The outer end of each wheeled leg on a pipe blaster is this part. A wheel fork is fixed square on its outer end, with the axle 26 mm beyond. Its inner end takes a leg of 14 mm diameter by a spigot 9.97 mm across and 20 long, and the two must not turn on each other. In small pipes it works without a leg, straight in a sleeve of 14.2 mm bore and 36 length, held by an M8 screw 21 mm from the sleeve's tail. The axle must then stand 85 mm beyond the sleeve's mouth, and no more than 8 mm may stick out of the tail. The wheel has to keep its heading. A snag pulls with 200 N at the axle, along the pipe and in line with the screw. Grit and damp are constant. There are six per tool, 720 a year.

Working alone sets the length: 59 mm from the sleeve's mouth to the fork, 36 in the sleeve and 5 past its tail make 100. Those 5 put the screw's centre 26 mm from the end, just past the point of the socket's drill.

The rod is 14 mm across, matching the leg. A flat 0.8 mm deep runs its full length, and the screw squares it, so the wheel keeps its heading at any setting. The socket is reamed 10 mm, 21 deep, and a 3 mm cross hole takes a spring pin that keeps stem and leg in line. The hole lies across the pull, where bending strains the rod least.

At the joint the snag makes 200 × 0.126 = 25 Nm. If the socket's wall carried that alone, its section modulus of 185 mm³ would give 136 MPa. S235 is enough, and the fork welds to it easily. It is turned from bar and gets black zinc after welding, as paint would creep under the screw.

The part in build123d (millimetres):

```python
"""Stem."""

from math import hypot
from build123d import *

EDGE = 0.5  # the usual chamfer
LEG_D = 14
STEM_LENGTH = 100
LEG_FLAT = 0.8  # along leg and stem; the set screw squares it, so that the wheel tracks along the pipe
SPIGOT_D = 10
SOCKET_DEPTH = 21
SOCKET_DRILL = 22
SOCKET_LEAD = 0.6
LEG_PIN_D = 3
LEG_PIN_AT = 12


def chamfered(corners):
    """The closed outline (diameter, z) through corners (diameter, z[, chamfer])."""
    points = []
    for before, (d, z, *cut), after in zip(corners[-1:] + corners[:-1], corners, corners[1:] + corners[:1]):
        if not cut:
            points.append((d, z))
            continue
        for to in (before, after):
            share = cut[0] / hypot((to[0] - d) / 2, to[1] - z)
            points.append((d + (to[0] - d) * share, z + (to[1] - z) * share))
    return points


def half_section(corners):
    """The sketch that a round piece is revolved from."""
    with BuildSketch(Plane.XZ) as section:
        with BuildLine():
            Polyline([(d / 2, z) for d, z in chamfered(corners)], close=True)
        make_face()
    return section.sketch


FLAT_Y = LEG_D / 2 - LEG_FLAT
SOCKET_CORE = SPIGOT_D - 0.2
STEM = [(0, STEM_LENGTH), (LEG_D, STEM_LENGTH, EDGE), (LEG_D, 0, 0.2), (SPIGOT_D, 0, SOCKET_LEAD), (SPIGOT_D, SOCKET_DEPTH), (SOCKET_CORE, SOCKET_DEPTH),
        (SOCKET_CORE, SOCKET_DRILL), (0, SOCKET_DRILL + 0.3 * SOCKET_CORE)]
corners = STEM
length = STEM_LENGTH
pin_z = LEG_PIN_AT

with BuildPart() as part:
    revolve(half_section(corners), Axis.Z)
    with Locations((0, FLAT_Y, 0)):
        Box(LEG_D, LEG_D, length, align=(Align.CENTER, Align.MIN, Align.MIN), mode=Mode.SUBTRACT)
    with Locations((0, 0, pin_z)):
        Cylinder(LEG_PIN_D / 2, 2 * LEG_D, rotation=(0, 90, 0), mode=Mode.SUBTRACT)

result = part.part
```
